At the centre of a carburettor's metering diaphragm, one small piece has to join the diaphragm to its stiffening plate and push the lever of the fuel valve. Taking the diaphragm's dry face as zero, the coated fabric is 0.25 mm thick with a 2 mm hole, the aluminium plate on top is 0.4 mm with a 2.1 mm hole, and the lever waits at 3.15 mm. Below zero the cover leaves 1.2 mm of room. Normal pushes are about 0.1 N, rising to 4 N in priming. Fuel wets the upper side and must not leak through the hole. 200,000 a year.

Joining and pushing can be one rivet, so no screw can work loose in the fuel. It is cold headed in aluminium 5052, soft enough to upset without harming the thin plate.

The head on the dry side is 4.4 mm across, to spread the clamping over the fabric, and 0.6 mm thick, half of the room below. The 2 mm shank fills the fabric's hole. The rivet grips 0.6 mm where fabric and plate measure 0.65 mm, so the coating is squeezed by 0.05 mm and seals.

Above the plate the end is upset to 2.8 mm, which locks the plate and forms the pusher. It stands 3.1 mm above the head's clamping face; with the head sunk 0.05 mm into the fabric, it just meets the lever at 3.15 mm. Its edge is rounded by 0.6 mm, so it slides on the lever as that tips.

The model, in FreeCAD:

```python
"""Button. A rivet through diaphragm and plate; its upset end works the metering lever.

The solid's z = 0 is the head's clamping face, 0.05 mm above the diaphragm's dry face; z runs toward the lever.
"""

import FreeCAD as App
import Part
from FreeCAD import Vector

BOTTOM = -15
GASKET_GAP = 1.2
FILM_T = 0.25
DIAPHRAGM_Z = BOTTOM - GASKET_GAP
FLOOR = -11.4
DISC_T = 0.4
BUTTON_D = 2
BUTTON_HEAD = (4.4, 0.6)
BUTTON_SQUEEZE = 0.05
ROCKER_Z = FLOOR - 1.65

(head_d, head_h), r, grip = BUTTON_HEAD, BUTTON_D / 2, FILM_T - BUTTON_SQUEEZE + DISC_T
tip = ROCKER_Z - DIAPHRAGM_Z - BUTTON_SQUEEZE


def edges_at(shape, z):
    return [e for e in shape.Edges if all(abs(v.Z - z) < 1e-5 for v in e.Vertexes)]


head = Part.makeCylinder(head_d / 2, head_h, Vector(0, 0, -head_h))
shank = Part.makeCylinder(r, grip)
upset = Part.makeCylinder(r + 0.4, tip - grip, Vector(0, 0, grip))

result = head.multiFuse([shank, upset])
result = result.makeFillet(0.25, edges_at(result, -head_h))
result = result.makeFillet(0.6, edges_at(result, tip))

Part.show(result)
```
